A drummer sets the return spring of a hi-hat stand by lifting, twisting and dropping this hand grip. It slides on a 42 mm sleeve that has two opposite upright channels, about 5.7 mm wide, cut right through its wall. Side grooves about 5.4 mm high, with floors at 17.5 mm radius, lead off them, with an entry lip that leaves 4.8 mm; the twist is 28 degrees.

The spring bears down on the grip through two opposite 5 mm pins, whose ends reach 25.7 mm from the axis, with up to 91 N in all. The pins must not be able to work outwards. Taking the plane on which they rest as datum, a circlip 48.5 mm across comes within 6.8 mm below it at the lowest setting. Free room is 20 mm above, 45 mm below and 80 mm across. Sweaty hands, stage damp; 8,000 pieces a year.

Grip, pin ledge and locking lugs all fit in one moulding of glass-filled nylon, PA6-GF30, which needs no plating against sweat.

The inside works outwards from the sleeve. A 42.6 mm bore slides on it. Two lugs, 4.8 mm wide and 3.5 mm high, reach in to 17.8 mm radius, so each stands 3.2 mm into its groove and still passes the entry lip. At 91 N each carries about 45 N, under 3 MPa in shear.

A 3.5 mm web forms the ledge for the pins. Above it a rim rises 8.5 mm, past the top of the 5 mm pins. Its inside radius of 27.2 mm leaves 1.5 mm beyond their ends, so they can't escape. A wall of about 3 mm then gives the 61 mm outside diameter.

Below the web a hollow skirt goes down to 24 mm under the ledge, giving fingers a full 32.5 mm of height and clearing the circlip. Forty shallow flutes give grip, and the outside drafts both ways from the ledge.

CAD program (FreeCAD, mm):

```python
"""Tension collar."""

from math import acos, cos, degrees, radians, sin, tan

import FreeCAD as App
import Part
from FreeCAD import Vector

DRAFT = 1
SLEEVE_D = 42
GROOVE_R = 17.5
DIAL_D, DIAL_RIM, DIAL_SKIRT, DIAL_WALL, FLUTES = 61, 8.5, 24, 3, 40
TOOTH_W, TOOTH_T = 4.8, 3.5  # the collar's lugs


def lean(depth, angle=DRAFT):
    return depth * tan(radians(angle))


def polar(radius, angle):
    return Vector(radius * cos(radians(angle)), radius * sin(radians(angle)), 0)


def revolved(*points):
    """A half section of (radius, height), revolved about z."""
    outline = [Vector(x, 0, z) for x, z in points]
    face = Part.Face(Part.makePolygon(outline + outline[:1]))
    return face.revolve(Vector(0, 0, 0), Vector(0, 0, 1), 360)


r, bore = DIAL_D / 2, SLEEVE_D / 2 + 0.3
pitch, flute_r = 360 / FLUTES, 1.6
# half the angle that a flute takes out of the rim
half = degrees(acos((r**2 + (r + 1) ** 2 - flute_r**2) / (2 * r * (r + 1))))
edges = []
for i in range(FLUTES):
    a = (i + 0.5) * pitch
    edges.append(Part.Arc(polar(r, a - half), polar(r + 1 - flute_r, a), polar(r, a + half)).toShape())
    edges.append(Part.Arc(polar(r, a + half), polar(r, a + pitch / 2), polar(r, a + pitch - half)).toShape())
grip = Part.Wire(edges)

halves = []
for z in (DIAL_RIM, -DIAL_SKIRT):
    end = grip.copy()
    end.scale(1 - lean(abs(z)) / r, Vector(0, 0, 0))
    end.translate(Vector(0, 0, z))
    halves.append(Part.makeLoft([grip, end], True, True))
collar = halves[0].fuse(halves[1])

inner = r - DIAL_WALL - 0.3
collar = collar.cut(
    revolved((0, DIAL_RIM), (inner + 1, DIAL_RIM), (inner + 0.2, DIAL_RIM - 1), (inner, 0), (bore, 0), (bore + 0.1, -TOOTH_T), (inner - 1.5, -TOOTH_T),
             (inner - 0.5, -TOOTH_T - 1), (inner, -DIAL_SKIRT), (0, -DIAL_SKIRT))
)

# lugs
tip = TOOTH_W / 2 - lean(TOOTH_T)
lug_r = GROOVE_R + 0.3
x = -(bore + 1)
section = Part.makePolygon([
    Vector(x, -TOOTH_W / 2, 0),
    Vector(x, TOOTH_W / 2, 0),
    Vector(x, tip, -TOOTH_T),
    Vector(x, -tip, -TOOTH_T),
    Vector(x, -TOOTH_W / 2, 0),
])
# the cone's seam is turned to y, clear of the lugs
core = Part.makeCone(lug_r + lean(TOOTH_T), lug_r, TOOTH_T, Vector(0, 0, -TOOTH_T))
core.rotate(Vector(0, 0, 0), Vector(0, 0, 1), 90)
lugs = Part.Face(section).extrude(Vector(2 * (bore + 1), 0, 0)).cut(core)

result = collar.fuse(lugs).removeSplitter()
Part.show(result)
```
